This part closes the middle of a toy quadcopter from above and clamps its foam body to the frame underneath. We build 100,000 aircraft a year with one in each.

Datum is the foam seat, at its centre. The seat is a recess of 48.5 x 25.5 mm with 2.75 mm corners, round an island of foam of 30.5 x 14.5 mm that stays visible. Four frame posts, 3 mm across, come up through the foam on a 42 x 20 mm pattern and end 1 mm below the seat. Each ends in a clear well of 5.1 mm and has a 1.1 mm pilot hole, 4 mm deep. Round the posts the foam rests on the frame, 6.8 mm below the seat, and is moulded 0.3 mm thicker than that for a light squeeze.

The foam must be held without being crushed, however hard the assembler tightens. A hard landing pulls body and frame apart with about 5 N. Children's hands pass over it, so nothing sharp may stand up.

The foam needs a wide, flat bearing, and the screws need a hard stop. I injection mould the plate in ABS, 48 x 25 mm and 1.2 thick, parted at its underside.

Four bosses, 4.8 mm across, reach 1 mm down through the wells and stand on the posts. With under 0.2 mm to spare all round in the wells, they also centre the plate. Tightening loads the posts, while the plate's underside stops level with the seat and squeezes the foam by its 0.3 mm, no more. A window of 31 x 15 mm fits round the foam island with 0.25 mm to spare and saves 31 × 15 × 1.2 × 1.05/1000 = 0.6 g. The border that remains, 5 mm at the sides and 8.5 at the ends, spreads 5 N to under 0.01 MPa.

I use 1.4 x 4 mm thread-forming screws. Their heads sink into 3 mm recesses that go down to the bosses, so they lie just under the surface. The top edges are rounded to 0.4 mm.

CAD program (CadQuery, mm):

```python
"""Top plate, drawn in its place in the aircraft: z = 0 is the floor under the wheels, and the foam seat lies at z = 37.8 (PLATE_Z)."""

import cadquery as cq

DRAFT = 1
PLATE_L, PLATE_W, PLATE_R, PLATE_Z, PLATE_T = 48, 25, 2.5, 37.8, 1.2
WINDOW_L, WINDOW_W, WINDOW_R = 31, 15, 2.5
POST_PITCH = (42, 20)
POST_TOP = 36.8
PLATE_BOSS_D, SCREW_SEAT_D = 4.8, 3
CLEAR_D = 1.7

POSTS = [(sx * POST_PITCH[0] / 2, sy * POST_PITCH[1] / 2) for sx in (1, -1) for sy in (1, -1)]

window = (
    cq.Workplane("XY", origin=(0, 0, PLATE_Z))
    .rect(WINDOW_L, WINDOW_W)
    .extrude(PLATE_T)
    .edges("|Z")
    .fillet(WINDOW_R)
)

# Round bosses that narrow downward from the plate
bosses = (
    cq.Workplane("XY", origin=(0, 0, PLATE_Z))
    .workplane(invert=True)
    .pushPoints(POSTS)
    .circle(PLATE_BOSS_D / 2)
    .extrude(PLATE_Z - POST_TOP, taper=DRAFT)
)

plate = (
    cq.Workplane("XY", origin=(0, 0, PLATE_Z))
    .rect(PLATE_L, PLATE_W)
    .extrude(PLATE_T)
    .edges("|Z")
    .fillet(PLATE_R)
    .cut(window)
    .faces(">Z")
    .edges()
    .fillet(0.4)
    .union(bosses)
    .faces(">Z")
    .workplane(origin=(0, 0, 0))
    .pushPoints(POSTS)
    .cboreHole(CLEAR_D, SCREW_SEAT_D, PLATE_T)
)

result = plate
```
